Pushed by a ball nut, this slide carries 25 kg on an indoor actuator, with 535 N of thrust and 3,300 N on its −x end in a crash; x runs from its middle, z from the actuator's underside. It sits at z 23.5 on two guide blocks 60 mm wide (M4, 4.5 deep, at x −39.75, −19.75, 15.75 and 35.75, y ±22.5), takes the nut (34 mm, 40 long, flange on the +x end, four M5 on a 45 mm circle) at z 41, must drop over the 15 mm screw, and offers at z 72 M5 threads at x ±20 and ±40 and 5 mm dowel holes at x 0, y ±45. A roof hangs to z 62, its edges to z 58 at y 34 to 38; frame walls reach z 44 from y 41 outward; a flag (M3, x ±4, z 57, on the outer face toward −y, where the sensors are) and a grease feed to the +x block join it, 1,500 a year.

The load has to leave sideways, between the walls at z 44 and the roof's edges at z 58. So the body, 79 mm wide, carries an 8 mm thick arm on each side, from z 48 to 56, and a 9 mm thick wing that rises outside the roof. This section is constant, so 6061-T6 is extruded, sawn to 100 mm and milled where it mates.

A tunnel 18 mm wide is open below, so the carriage drops over the screw. The nut's bore is 34.4 mm: the play lets the nut settle on the screw's line before its flange is tightened.

A shoulder 3 mm deep bears on the sides of both blocks and squares the dowel holes to the travel. M4 × 35 screws go down from the top, with their heads sunk, and use 4 mm of the blocks' 4.5 mm threads. Two drillings meet inside, from an M6 port on the +x end to an M3 port underneath, for the grease.

The part in CadQuery (millimetres):

```python
"""Carriage."""

from math import cos, radians, sin, tan
import cadquery as cq

PITCH = {2: 0.4, 2.5: 0.45, 3: 0.5, 4: 0.7, 5: 0.8, 6: 1.0}
CLEAR = {2: 2.4, 2.5: 2.9, 3: 3.4, 4: 4.5, 5: 5.5}
DRILL_POINT = 140
LEAD_IN = 0.5
STOCK = 0.5  # left on extruded faces that are milled
WIDTH = 100
HEIGHT = 72
AXIS_Z = 41  # screw and motor
SEAT_Z = 7.5
REAM_STOCK = 0.2
BLOCK_L = 55.5
BLOCK_W = 60
GUIDE_H = 16
BLOCK_HOLES = [(x, y) for x in (-10, 10) for y in (-22.5, 22.5)]
BLOCK_SHIFT = -2  # of the pair, from the middle of the carriage
BLOCK_XS = [BLOCK_SHIFT + s * BLOCK_L / 2 for s in (-1, 1)]
CARRIAGE_L = 100
CARRIAGE_W = 79
CARRIAGE_Z, DECK_Z, DECK_Y, DECK_FOOT_Y = SEAT_Z + GUIDE_H, 60.5, 29, 32
WING_Y, WING_T, ARM_Z, ARM_TOP_Z = 45, 9, 48, 56
WING_OUT = WING_Y + WING_T / 2
WING_PITCH, WING_TAP, WING_REAM = 20, (5, 12, 14.5), (5, 10, 11.5)
WING_HOLES = [(k * WING_PITCH, s * WING_Y) for s in (-1, 1) for k in (-2, -1, 1, 2)[::s]]
WING_DOWELS = [(0, s * WING_Y) for s in (-1, 1)]
TUNNEL_W = 18  # open below, so that the carriage is lowered over the screw
DATUM_Y, DATUM_H = -BLOCK_W / 2, 3  # a shoulder on both blocks' reference sides squares the carriage to the travel
BLOCK_SCREWS = [(bx + x, y) for bx in BLOCK_XS for x, y in BLOCK_HOLES]
BLOCK_SCREW_Z, BLOCK_BORE_D = 54.5, 7.5
NUT_SEAT_D = 34.4
NUT_BORE_DEPTH = 41
NUT_PCD = 45
NUT_HOLE_ANGLE = 30
NUT_HOLES = [(a * NUT_PCD / 2 * cos(radians(NUT_HOLE_ANGLE)), b * NUT_PCD / 2 * sin(radians(NUT_HOLE_ANGLE))) for a in (-1, 1) for b in (-a, a)]
NUT_TAP = (5, 8.8, 10.1)
FEED_X, FEED_Y, FEED_Z = 39, 34.5, 46
FEED_TAP = (6, 7, 13)
RISER_TAP = (3, 5, FEED_Z - CARRIAGE_Z)
FLAG_SCREW_XS, FLAG_SCREW_Z, FLAG_TAP = (-4, 4), 57, (3, 6, 7.2)


def rounded(corners):
    """A sketch from corners (u, v, radius)."""
    points = [c[:2] for c in corners]
    face = cq.Sketch().polygon(points + points[:1])
    for radius in sorted({c[2] for c in corners}):
        places = [cq.Vector(u, v) for u, v, r in corners if r == radius]
        face = (
            face.reset()
            .vertices()
            .filter(lambda v: any((v.Center() - p).Length < 1e-4 for p in places))
            .fillet(radius)
        )
    return face.reset()


def both_sides(half):
    return half + [(-u, v, r) for u, v, r in reversed(half)]


def block(xs, ys, zs):
    size = [abs(b - a) for a, b in (xs, ys, zs)]
    return cq.Workplane("XY").box(*size).translate(tuple(sum(span) / 2 for span in (xs, ys, zs)))


def centred(size):
    return -size / 2, size / 2


def turned(profile):
    """A tool about Z from its half profile (r, z)."""
    return cq.Workplane("XZ").polyline(profile).close().revolve(360, (0, 0, 0), (0, 1, 0)).val()


def drilled(d, depth, seat_d, seat):
    """A blind hole with its drill point, opened to seat_d down to the seat depth."""
    tip = depth + d / 2 / tan(radians(DRILL_POINT / 2))
    return turned([(0, 0), (seat_d / 2, 0), (seat_d / 2, -seat), (d / 2, -seat), (d / 2, -depth), (0, -tip)])


def tapped(size, thread, depth):
    return drilled(size - PITCH[size], depth, size, thread)


def reamed(size, seat, depth):
    return drilled(size - REAM_STOCK, depth, size, seat)


def bored(d, depth, lead_in=LEAD_IN):
    """A flat-bottomed seat with a lead-in."""
    return turned([(0, 0), (d / 2 + lead_in, 0), (d / 2, -lead_in), (d / 2, -depth), (0, -depth)])


def placed(tool, plane, origin, points=((0, 0),)):
    """The tool at each point of a plane, its Z along the normal."""
    return (
        cq.Workplane(plane, origin=origin)
        .pushPoints(list(points))
        .eachpoint(lambda loc: tool.moved(loc), useLocalCoordinates=True)
    )


def carriage_section():
    """The carriage as extruded, with stock on its block seats, datum shoulder and wing tops."""
    low, top, wing_in = CARRIAGE_Z - STOCK, HEIGHT + STOCK, WING_OUT - WING_T
    lip, lead_in = CARRIAGE_Z - DATUM_H, STOCK + LEAD_IN
    upper = both_sides([(CARRIAGE_W / 2, ARM_Z, 1), (WING_OUT, ARM_Z, 0.4), (WING_OUT, top, 0.4), (wing_in, top, 0.4),
                        (wing_in, ARM_TOP_Z, 1), (DECK_FOOT_Y, ARM_TOP_Z, 1), (DECK_Y, DECK_Z, 1)])
    shoulder = [(-CARRIAGE_W / 2, lip, 0.4), (DATUM_Y - LEAD_IN, lip, 0.4), (DATUM_Y + STOCK, lip + lead_in, 0.4), (DATUM_Y + STOCK, low, 0.4)]
    return rounded([(CARRIAGE_W / 2, low, 0.4), *upper, *shoulder])


tunnel_z = CARRIAGE_Z - STOCK
tunnel = (
    cq.Workplane("YZ", origin=(0, 0, tunnel_z))
    .slot2D(2 * (AXIS_Z - tunnel_z) + TUNNEL_W, TUNNEL_W, 90)
    .extrude(CARRIAGE_L / 2, both=True)
)

carriage = (
    cq.Workplane("YZ")
    .placeSketch(carriage_section())
    .extrude(CARRIAGE_L / 2, both=True)
    .cut(tunnel)
    .cut(block(centred(CARRIAGE_L), centred(WIDTH), (HEIGHT, HEIGHT + STOCK)))
    .cut(block(centred(CARRIAGE_L), (DATUM_Y, WIDTH / 2), (0, CARRIAGE_Z)))
    .cut(placed(bored(NUT_SEAT_D, NUT_BORE_DEPTH), "YZ", (CARRIAGE_L / 2, 0, AXIS_Z)))
    .cut(placed(tapped(*NUT_TAP), "YZ", (CARRIAGE_L / 2, 0, AXIS_Z), NUT_HOLES))
    .copyWorkplane(cq.Workplane("XY", origin=(0, 0, DECK_Z)))
    .pushPoints(BLOCK_SCREWS)
    .cboreHole(CLEAR[4], BLOCK_BORE_D, DECK_Z - BLOCK_SCREW_Z, DECK_Z - CARRIAGE_Z)
    .cut(placed(tapped(*WING_TAP), "XY", (0, 0, HEIGHT), WING_HOLES))
    .cut(placed(reamed(*WING_REAM), "XY", (0, 0, HEIGHT), WING_DOWELS))
    .cut(placed(tapped(*FLAG_TAP), "XZ", (0, -WING_OUT, FLAG_SCREW_Z), [(x, 0) for x in FLAG_SCREW_XS]))
    .cut(placed(tapped(*FEED_TAP), "YZ", (CARRIAGE_L / 2, FEED_Y, FEED_Z)))
    .cut(placed(tapped(*RISER_TAP), "YX", (FEED_X, FEED_Y, CARRIAGE_Z)))
)

result = carriage
```
